The satellite receiver of a camera drone sits above the main circuit board, whose radio noise (around 1.6 GHz) drowns the weak signal. We need a screen between them, 100,000 a year.

Interfaces, from the middle of the receiver:
- The receiver's board is 36 x 26 mm, with two screw holes at x = ±15.5, y = 0. The metal pads round these holes are its ground, and they face down. Solder mask insulates the rest of its flat underside.
- The screen goes directly under that board, held by the same two 2 mm screws, which come from below.
- The main board is about 24 mm lower.
- Free room in plan is 46 x 40 mm.
- The receiver also contains a compass, so the screen must not be magnetic.
- Every gram counts; the only load is the screws' clamping.

A compass beside it rules out steel. Aluminium isn't magnetic, conducts well and is light.

At 1.6 GHz current flows only in the outer 2 micrometres or so of aluminium, so almost any sheet is thick enough. Handling and flatness set the thickness, and 0.2 mm will do. The piece weighs 36 x 34 x 0.2 mm³ x 0.0027 g/mm³ = 0.66 g.

It is as wide as the receiver's board, 36 mm, and 34 mm the other way, so it stands out 4 mm past each long edge, which lessens the noise that comes round. Some still does, for the waves are about 190 mm long, far longer than the sheet. Before the die is ordered, compare the receiver's signal with and without a hand-cut sheet while the main board runs. The corners have a 4 mm radius.

Two 2.3 mm holes at ±15.5 mm take the screws. These press the bare metal against the ground pads, so the shield needs no wire. A compound die stamps outline and holes in one stroke.

CAD program (CadQuery, mm):

```python
"""GPS shield."""

import cadquery as cq

SCREW_HOLE = 2.3
GPS_SCREWS = 31
SHIELD_SIZE, SHIELD_CORNER, SHIELD_THICK = (36, 34), 4, 0.2


def make_gps_shield():  # keeps the flight board's radio noise from the antenna; the module's mounting pads ground it
    shield = cq.Workplane("XY").rect(*SHIELD_SIZE).extrude(SHIELD_THICK).edges("|Z").fillet(SHIELD_CORNER)
    holes = (
        cq.Workplane("XY")
        .pushPoints([(-GPS_SCREWS / 2, 0), (GPS_SCREWS / 2, 0)])
        .circle(SCREW_HOLE / 2)
        .extrude(SHIELD_THICK)
    )
    return shield.cut(holes)


result = make_gps_shield()
```
